- Turns a robot's knee: a drive at the hip swings this crank, which pulls and pushes a rod to the shin.
- Datum: the drive's output face, on its axis.
- Drive: six M6 screws on a 50 mm circle from 0 degrees; three 5 mm pins, 3 proud, on the same circle at 90, 210 and 330; a centring recess 30 wide and 2.7 deep.
- Rod: a needle bearing of 12 bore and 10 width, between 11.1 and 21.1 from the face, 38 off the axis.
- Support shaft: on the axis, on the side away from the drive. It has a 34 wide foot and a 14 mm pilot 2 high, and takes one central M6 screw.
- Room: a 102 mm bore, closed 21.5 from the face.
- Loads: 150 N m and up to 6 kN in the rod, reversing at each step, over 130 degrees.
- 600 a year.

Needles run straight on the rod's pin, so it must be hard, and that rules out aluminium. I make crank and pin from one piece of 42CrMo4, milled, with the pin then hardened and ground to 11.99 mm. A separate pin would be one more joint to work loose under a load that reverses at each step.

The rod pulls 5.1 mm from the boss's face at the middle of its bearing: 6,000 x 5.1 over a section modulus of 170 mm3 gives 180 MPa. A sharp corner there, which the grinding wheel couldn't reach into, would about triple that stress, to 540 MPa; this steel bears some 500 in reversed bending. So the boss has a recess round the pin, 18 mm wide and 1 mm deep, with a 1 mm radius at the pin's root: the lever grows to 6.1 mm and the stress to 215 MPa, but the radius raises it only 1.85 times, to 400. The wheel runs out at the boss's face, just above the radius.

The plate is 6.5 mm thick and takes countersunk screws, so no heads stand up beside the support shaft's foot. Round the pin a boss rises to 11 mm and leaves the rod 0.1 mm of play. The crank reaches 49 mm from the axis, 2 mm inside the bore. Its centring ring is hollowed to 24 mm to save weight.

The part in OpenSCAD (millimetres):

```openscad
// Knee crank. Its pin is one piece with it.

$fn = 96;
eps = 0.01;

CLEAR = 6.6;  // M6
SINK = 2.24;  // head of ISO 10642 over its thread
LEAD = 0.5;  // lead-in chamfers
PLAY = 0.04;  // off every pilot and pin that slips in
RACE = 0.01;  // off the ground pins that needles run on
HN1210_BORE = 12;  // ISO 3245; HN: full complement
PILOT_HEIGHT = 2;
PIN_HEIGHT = 3;
LARGE_PILOT = 2.5;  // stands on the link, and enters the large drive's flange
OUTPUT_SCREWS = [0:60:300];
OUTPUT_PINS = [90, 210, 330];

// output of the large drive
thread = 6;
circle_d = 50;
pin = 5;
pilot = 30;

PITCH_FACE = 4;  // output faces on the pitch axis
KNEE_FACE = 33;
BELL_FLOOR = 7.5;
KNEE_CRANK = 38;
KNEE_ROD_X = 11.9;
KNEE_ROD = 10;
CRANK_DISC = 6.5;
RECESS_D = 18;  // in the boss, round the pin's root: diameter, depth, and the radius of its corners
RECESS = 1;
ROOT_R = 1;
STUB_PILOT = 14;
END_PLAY = 0.1;

KNEE_CRANK_THICK = KNEE_FACE - KNEE_ROD_X - KNEE_ROD - END_PLAY;
CRANK_RACE = KNEE_FACE - PITCH_FACE - BELL_FLOOR - 0.3;  // where the stub's race begins

function arc(x, y, r, from, to, n = 16) =
    [for (k = [0:n]) let (a = from + (to - from) * k / n) [x + r * cos(a), y + r * sin(a)]];

// A seat with its lead-in.
module bored(d, depth) {
    rotate_extrude()
        polygon([[0, eps], [d / 2 + LEAD, eps], [d / 2 + LEAD, 0], [d / 2, -LEAD], [d / 2, -depth], [0, -depth]]);
}

module countersunk(m, grip) {
    r = CLEAR / 2;
    big = SINK * m / 2;
    rotate_extrude()
        polygon([[0, eps], [big, eps], [big, 0], [r, r - big], [r, -grip - eps], [0, -grip - eps]]);
}

module disc() {
    linear_extrude(CRANK_DISC)
        hull() {
            circle(r = 33);
            translate([0, KNEE_CRANK]) circle(r = 11);
        }
}

// The boss and the pin that an HN1210 runs on.
module crank_pin() {
    r = (HN1210_BORE - RACE) / 2;
    root = KNEE_CRANK_THICK - RECESS + ROOT_R;
    rotate_extrude()
        polygon(concat(
            [[0, 0], [11, 0], [11, KNEE_CRANK_THICK]],
            arc(RECESS_D / 2 - ROOT_R, root, ROOT_R, 0, -90),
            arc(r + ROOT_R, root, ROOT_R, -90, -180),
            [[r, CRANK_RACE - LEAD], [r - LEAD, CRANK_RACE], [0, CRANK_RACE]]
        ));
}

module output_pilot() {
    r = (pilot - PLAY) / 2;
    rotate_extrude()
        polygon([[0, 1], [r, 1], [r, LEAD - LARGE_PILOT], [r - LEAD, -LARGE_PILOT], [0, -LARGE_PILOT]]);
}

// Three pin holes and the screw holes for a drive's output.
module output_holes() {
    for (a = OUTPUT_PINS)
        rotate([0, 0, a])
            translate([circle_d / 2, 0, -eps])
                cylinder(d = pin, h = PIN_HEIGHT + 1 + eps);
    for (a = OUTPUT_SCREWS)
        rotate([0, 0, a])
            translate([circle_d / 2, 0, CRANK_DISC])
                countersunk(thread, CRANK_DISC);
}

difference() {
    union() {
        disc();
        translate([0, KNEE_CRANK, 0]) crank_pin();
        output_pilot();
    }
    output_holes();
    translate([0, 0, -LARGE_PILOT - eps]) cylinder(d = 24, h = LARGE_PILOT + eps);
    translate([0, 0, CRANK_DISC]) bored(STUB_PILOT, PILOT_HEIGHT + 0.5);
    rotate([180, 0, 0]) countersunk(6, CRANK_DISC);
}
```
